- Closes the opening under the elbow of a robot arm, through which the reducer's screws are reached.
- Datum: the arm's flat underside.
- The arm has a round recess, Ø124.6 and 3.5 mm deep. In its floor is a Ø106 well, and round that four M3 threads on Ø116, 6 mm deep.
- Nothing may stand out below the underside, since trays and fixtures pass there.
- The screw heads in the well end 19 mm above the recess floor.
- No load beyond a knock by hand. Dry indoor air; seen from below, in the arm's colour.
- Comes off for service. 600 a year.

With no load to carry, this can be a flat disc cut from 5052 sheet by laser, tumbled and painted like the arm.

The recess sets the thickness. An M3 button head is 1.65 mm high, so 1.5 mm of sheet makes 3.15 mm in all and stays 0.35 mm inside the underside. A 2 mm sheet would push the heads out by 0.15 mm.

At Ø124 the disc has 0.3 mm of play all round and rests on a ledge 9 mm wide. Four 3.4 mm holes match the threads and leave 2.3 mm of metal to the edge.

CAD program (FreeCAD, mm):

```python
"""Elbow cap, centred on the elbow's axis. Its lower face is z = 0, 2 mm above the arm's underside, and +z points up into the well.
"""

import math

import FreeCAD as App
import Part
from FreeCAD import Vector


def polar(r, angle):
    return r * math.cos(math.radians(angle)), r * math.sin(math.radians(angle))


def circle_of(d, count, start=0, x=0):
    """Evenly spaced places on a circle whose centre lies at x."""
    return [(x + u, v) for u, v in (polar(d / 2, start + 360 * k / count) for k in range(count))]


CLEAR = {3: 3.4, 4: 4.5, 5: 5.5, 6: 6.6, 8: 9}
ELBOW_CAP_D = 124
THIN_T = 1.5
ELBOW_CAP_PCD = 116

cap = Part.makeCylinder(ELBOW_CAP_D / 2, THIN_T)
holes = [
    Part.makeCylinder(CLEAR[3] / 2, THIN_T + 2, Vector(x, y, -1))
    for x, y in circle_of(ELBOW_CAP_PCD, 4, 45)
]
cap = cap.cut(holes)

result = cap
Part.show(result)
```
